- Renewable thread for the lead screw of a small vise, 1,500 a year.
- Datum: the post's face toward the jaw, on the screw's axis; z into the post.
- Post: bore 18 mm, 24 long, both mouths chamfered 0.5. The ways lie 12.25 below the axis.
- Lead screw: M14 x 2, right hand, 6g, crests 13.8.
- An M6 set screw, tightened to 3 N m, reaches in from the side at z = 12; it must stop the nut from turning or sliding out.
- Clamping pushes the nut toward the post with 4 kN.
- At full opening the nut is also the jaw's stop. Two domed screw heads, 9.5 across and 2.75 high, sit 15 either side of the axis on a plate. They must land on the nut when that plate is 4.5 from the datum, and the plate itself must not touch.

A flanged sleeve puts the 4 kN straight onto the post. The flange is 23 mm across, which clears the ways by 0.75 mm and reaches under the domed heads, whose inner edges are 10.25 mm from the axis. At 3 mm thick it stays 1.5 mm from the plate. It bears on the post with about 42 MPa.

The sleeve is 17.97 mm in diameter and 23.5 long. With the flange that gives about 12 turns of thread, loaded to 9 MPa. An undercut to 17.5 mm behind the flange lets it seat flat.

At a friction of 0.15 on both, the flange's grip on the post (6.2 N m at 4 kN) exceeds the thread's torque (5.7 N m). Below about 0.11 it falls slightly short, and the set screw bears the difference. The set screw therefore mainly holds the nut when the screw runs free or backwards. It sits on a flat 8.4 mm from the axis, over 1.4 mm of wall, and the flat's ends trap it.

Bar of 42CrMo4 tempered to 30 HRC needs no later hardening. Seat and thread are turned in one chucking, so they run true.

The model, in CadQuery:

```python
"""Nut. The flange bears on z = 0."""

from math import radians, tan
import cadquery as cq

LENGTH = 155
HEIGHT = 52
JAW_DEPTH = 25
FIXED_L, POST_L, POST_H = 25, 24, 51.5
LEAD_IN = 0.5
WAYS_Z, POST_X = HEIGHT - JAW_DEPTH, LENGTH - POST_L
AXIS_Z = (WAYS_Z + POST_H) / 2
SET_HOLE = (LENGTH - POST_L / 2, AXIS_Z)  # M6, takes an ISO 4026 set screw
JAW_L = 34
SOCKET_DEPTH = 6
THREAD_D, PITCH, THREAD_ANGLE = 14, 2, 60
ROOT_D = 11.5
NUT_BORE, NUT_FLAT = THREAD_D - PITCH, PITCH / 8
PLAY, TIP_PLAY = 0.03, 0.2  # of the sleeve in the post, and of the lead screw's tip in the jaw
TIP_L = SOCKET_DEPTH - TIP_PLAY
NECK_L = 3.2
THREAD_START = TIP_L + NECK_L
THREAD_CHAMFER = 1.2
SEAT_D, FLANGE_D, FLANGE_T = 18, 23, 3
SLEEVE_D, SLEEVE_L = SEAT_D - PLAY, POST_L - LEAD_IN
NECKING_W, NECKING_D = 2, 17.5  # undercut that lets the flange seat flat on the post
FLAT_W, FLAT_Y = 6, 8.4  # the set screw's seat on the sleeve
PIN_ANGLE = 25  # the lead screw's turn about its axis with the jaws closed, in degrees
TIP_X = FIXED_L + JAW_L - SOCKET_DEPTH
NUT_PHASE = (TIP_X + THREAD_START - POST_X + PITCH * (0.5 + PIN_ANGLE / 360)) % PITCH  # groove on crest


def thread_turn(root_d, open_d, flat):
    """One turn of a thread's groove, starting on +x at z = 0."""
    mouth = flat + abs(open_d - root_d) * tan(radians(THREAD_ANGLE / 2))
    helix = cq.Wire.makeHelix(PITCH, PITCH, root_d / 2)
    return (
        cq.Workplane("XZ")
        .polyline([(root_d / 2, -flat / 2), (open_d / 2, -mouth / 2),
                   (open_d / 2, mouth / 2), (root_d / 2, flat / 2)])
        .close()
        .sweep(helix, isFrenet=True)
        .val()
    )


groove = thread_turn(THREAD_D, ROOT_D, NUT_FLAT)

flange = cq.Workplane("XY").circle(FLANGE_D / 2).extrude(-FLANGE_T).edges("%CIRCLE").chamfer(LEAD_IN)
necking = cq.Workplane("XY").circle(NECKING_D / 2).extrude(NECKING_W)
sleeve = (
    cq.Workplane("XY", origin=(0, 0, NECKING_W))
    .circle(SLEEVE_D / 2)
    .extrude(SLEEVE_L - NECKING_W)
    .faces(">Z")
    .edges()
    .chamfer(LEAD_IN)
)
set_screw_flat = (
    cq.Workplane("XZ", origin=(0, -FLAT_Y, SET_HOLE[0] - POST_X))
    .rect(SEAT_D, FLAT_W)
    .extrude(SEAT_D)
)

nut = (
    flange.union(necking)
    .union(sleeve)
    .faces(">Z")
    .workplane()
    .hole(NUT_BORE)
    .edges(cq.selectors.RadiusNthSelector(0))
    .chamfer(THREAD_CHAMFER)
    .cut(set_screw_flat)
)

turns = [
    groove.moved(cq.Location((0, 0, NUT_PHASE + turn * PITCH)))
    for turn in range(-3, round(SLEEVE_L / PITCH) + 1)
]
result = cq.Workplane(obj=nut.val().cut(*turns).clean())
```
